One end of a tilting camera runs in a ball bearing of 8 x 16 x 5 mm, and this piece joins the camera to the bearing's inner ring, which is 10.6 mm across outside. The outer ring is 11 mm across inside. From the bearing's outer face inward, the ring is 5 mm wide, and behind it the camera's hub bears on the ring and has a recess 8.15 mm wide and 0.9 mm deep with an M3 thread on the axis. The camera weighs about 63 g and tilts through 105°; the outer face is open to the weather, the outer ring must stay free, and the yearly need is 1,000.

The load is under 1 N, so fit matters more than strength. I turn the bush from 6061 aluminium in one setting, which keeps journal and flange true to each other, and anodise it because it lies in the open.

The journal is 7.99 mm, a sliding fit in the 8 mm ring that can be assembled by hand. That is its size over the anodising: a film of 10 µm adds about 0.01 mm to the diameter, so I turn the journal to 7.98 mm. It is 5.6 mm long: 5 mm through the ring and 0.6 mm into the hub, which centres the camera. The recess is 0.9 mm deep, which leaves 0.3 mm free beyond the bush, and the screw clamps the ring between flange and hub. A ring of normal class may be 0.12 mm narrower than 5 mm, and then 0.18 mm still stays free. A journal of 5.8 mm would have only 0.1 mm to spare, and would bottom before such a ring is clamped.

The flange is 10 mm wide and 1 mm thick. It seats on the inner ring's face and leaves 0.5 mm all round to the outer ring's bore. At 11 mm it would stand 0.2 mm past the inner ring and end right at that bore, with no gap to keep the outer ring free. An M3 countersunk screw keeps the end flat; its cone runs into the shank, where 1.6 mm of wall remains. A 0.3 mm chamfer leads the journal into the bearing.

The part in build123d (millimetres):

```python
"""Pivot bush. z = 0 under the flange; the shank is the journal in the 688 bearing."""

from build123d import *

M3_HOLE = 3.2
COUNTERSINK = 6.72
BEARING = (8, 16, 5)                    # 688-2RS; its outer face lies open to the weather
BUSH_FLANGE = (10, 1)                   # stays on the inner ring, 0.5 clear of the outer one
BUSH_SPIGOT = 0.6                       # stays clear of the recess's floor, even with a ring 0.12 under width


def turned(profile):
    """A solid of revolution about Z from points (radius, z)."""
    with BuildPart() as round_piece:
        with BuildSketch(Plane.XZ):
            with BuildLine():
                Polyline(*profile, close=True)
            make_face()
        revolve(axis=Axis.Z)
    return round_piece.part


BUSH_D, BUSH_L = BEARING[0] - 0.01, BEARING[2] + BUSH_SPIGOT

flange, t = BUSH_FLANGE
with BuildPart() as bush:
    add(turned([(0, -BUSH_L), (BUSH_D / 2 - 0.3, -BUSH_L), (BUSH_D / 2, 0.3 - BUSH_L), (BUSH_D / 2, 0), (flange / 2, 0), (flange / 2, t), (0, t)]))
    with Locations((0, 0, t)):
        CounterSinkHole(M3_HOLE / 2, COUNTERSINK / 2, counter_sink_angle=90)

result = bush.part
```
